In a screw terminal for 4 to 25 mm² wire, the screw turns in place and this part travels along it, pulling the wire against a fixed conductor bar. Zero is the face on which the screw's tip stands, on the screw's axis; plus is toward its head.

- Screw M5, head underside at +14, tightened to 3.5 N·m, which gives 3500 N.
- The bar is 9 mm wide; its biting ribs face the wire at −2.8.
- A 25 mm² wire, about 7 mm across, must pass behind the ribs at right angles to the screw.
- Housing walls: 15 mm apart across the bar, 10.3 mm apart along the wire, rear wall at −12.8. A 0.9 mm shutter sits on the wire side and needs part of that room.
- The part must not turn with the screw.
- Indoor box, up to 70 °C; 300,000 a year.

The wire force of 3500 N passes through the floor behind the wire. Taken as a beam with fixed ends, 11.9 mm long and 9 × 2.5 in section, it sees 3500 × 11.9 / 8 / 9.4 = 555 MPa, and more because the corners give. Soft DC01 would yield, so the cage is case hardened after forming. The core under the case stays softer, and a torque test must confirm it.

The shape is a closed loop stamped and folded from 2.5 mm strip. Its two ends overlap at the screw and are tapped together, which gives 5 mm of M5 thread, about six turns, without a separate nut.

Inside, the loop is 9.4 wide, 0.2 clear of the bar on each side, so strands cannot slip past. Fully open, it leaves 7.5 between floor and ribs. Outside it is 14.4 wide, and the housing's walls stop it from turning.

The part in build123d (millimetres):

```python
"""Terminal cage. A folded, case-hardened loop whose ends overlap and are tapped M5 together, 5 deep.

The face on which the screw's tip stands, the brief's zero, is here at y = 17.8 (TAB_FRONT); plus y is toward the screw's head.
"""

from build123d import *

PITCH = 18
HALF = PITCH / 2
WALL = 1.5
INSIDE = HALF - WALL
CLIP_T = 0.8
STRAP_T, STRAP_Y = 1.5, 15.5
STRAP_FRONT = STRAP_Y + STRAP_T
TAB_FRONT = STRAP_FRONT + CLIP_T
BITE_H = 0.5
CAGE_T, CAGE_R, CAGE_L, CAGE_HALF = 2.5, 1.3, 9, INSIDE - 0.3
CAGE_TRAVEL = 7.5
CAGE_FLOOR = STRAP_Y - BITE_H - CAGE_TRAVEL
CAGE_BACK = CAGE_FLOOR - CAGE_T
CAGE_ROOF, CAGE_LAP = TAB_FRONT + 0.3, 0.04
CAGE_FRONT = CAGE_ROOF + 2 * CAGE_T + CAGE_LAP
SCREW_D = 5


def bent(points, t, r):
    """The section of a strip of thickness t along its middle line, with inside radius r."""
    with BuildLine() as middle:
        FilletPolyline(*points, radius=r + t / 2)
    trace(middle.line, t)


def rear(y):
    """The plane of a sketch in x and z; it extrudes toward minus y, away from the screw's head."""
    return Plane.XZ.offset(-y)


CAGE_SIDE, CAGE_FLAT = CAGE_HALF - CAGE_T / 2, CAGE_HALF - CAGE_T - CAGE_R
CAGE_PATH = [
    (CAGE_FLAT, CAGE_ROOF + CAGE_T / 2), (-CAGE_SIDE, CAGE_ROOF + CAGE_T / 2), (-CAGE_SIDE, CAGE_BACK + CAGE_T / 2),
    (CAGE_SIDE, CAGE_BACK + CAGE_T / 2), (CAGE_SIDE, CAGE_FRONT - CAGE_T / 2), (-CAGE_HALF + CAGE_T, CAGE_FRONT - CAGE_T / 2)]

with BuildPart() as cage:
    with BuildSketch():
        bent(CAGE_PATH, CAGE_T, CAGE_R)
    extrude(amount=CAGE_L / 2, both=True)
    with BuildSketch(rear(CAGE_FRONT)):
        Circle(SCREW_D / 2)
    extrude(amount=CAGE_FRONT - CAGE_ROOF, mode=Mode.SUBTRACT)

result = cage.part
```
